Please design the insulation between winding and iron in one slot of a stepper's stator. Eight slots a motor make 24,000 pieces a year.

Sizes are from the motor's axis. The stack is 64 mm long. The slot lies between two poles 45 degrees apart, each 11 mm wide. Its back follows two flats at 37.5, and the pole shoes' backs lie at 28 and overhang each pole by 4.5. Inside corners are R0.5.

The coil's wire starts 0.3 mm from the pole's sides. At each end of the stack a plastic form lays an 11 mm wide bar across every pole, and this piece must keep those bars from shifting sideways. Above the slot the rear form begins 2.2 mm from the stack.

The winding sees up to 82 V and 130 °C, and a winding needle works past the piece.

Film suits a 0.3 mm gap: 0.25 mm PET leaves 0.05 mm of play, and 82 V asks little of it. A moulded liner could hardly be filled that thin over this length.

The piece is cut flat and creased hot over a form, five times. It follows the shoe, the pole's side and both flats of the slot's back, then returns the same way. Flaps of 4.5 mm cover the shoes' whole overhang, where the wire would otherwise touch bare steel. The creases are R0.35 inside and so 0.6 outside, which keeps them clear of the slot's R0.5 corners.

It is 68 mm long, 2 mm more than the stack at each end. These cuffs stand on both sides of every pole and hold the forms' bars between them. They end 0.2 mm short of the rear form's overhang.

The model, in CadQuery:

```python
"""Slot liner."""

import math
import cadquery as cq

STACK = 64
POLES = 8
POLE_W = 11
SHOE = 28
YOKE = 37.5
LINER_T, LINER_R, LINER_FLAP, CUFF = 0.25, 0.35, 4.5, 2  # a cuff stands out of each end of the stack
LINER_L = STACK + 2 * CUFF


def turned(x, y, angle):
    c, s = math.cos(math.radians(angle)), math.sin(math.radians(angle))
    return x * c - y * s, x * s + y * c


HALF_POLE = 180 / POLES
LINER_HALF = [turned(SHOE + 0.02, POLE_W / 2 + LINER_FLAP, -HALF_POLE), turned(SHOE + 0.02, POLE_W / 2 + 0.02, -HALF_POLE), turned(YOKE - 0.02, POLE_W / 2 + 0.02, -HALF_POLE)]
LINER_LINE = LINER_HALF + [((YOKE - 0.02) / math.cos(math.radians(HALF_POLE)), 0)] + [(x, -y) for x, y in LINER_HALF[::-1]]


def outline(corners):
    """The face inside a list of corners."""
    face = cq.Sketch().polygon([c[:2] for c in [*corners, corners[0]]])
    for radius in sorted({c[2] for c in corners} - {0}):
        spots = [c[:2] for c in corners if c[2] == radius]
        face = (
            face.reset()
            .vertices()
            .filter(lambda v: any(math.dist(v.Center().toTuple()[:2], s) < 1e-4 for s in spots))
            .fillet(radius)
            .reset()
        )
    return face


def folded(line, thickness, radius):
    """The section of a bent strip whose outside runs along line and turns left at each corner."""
    points = [cq.Vector(*p) for p in line]
    normals = [cq.Vector(a.y - b.y, b.x - a.x).normalized() for a, b in zip(points, points[1:])]
    mitres = [normals[0], *[(a + b) * (1 / (1 + a.dot(b))) for a, b in zip(normals, normals[1:])], normals[-1]]
    bent = [0 < k < len(points) - 1 for k in range(len(points))]
    outer = [(p.x, p.y, (radius + thickness) * b) for p, b in zip(points, bent)]
    inner = [(p.x + m.x * thickness, p.y + m.y * thickness, radius * b) for p, m, b in zip(points, mitres, bent)]
    return outline(outer + inner[::-1])


liner = cq.Workplane("XY").placeSketch(folded(LINER_LINE, LINER_T, LINER_R)).extrude(LINER_L)

result = liner
```
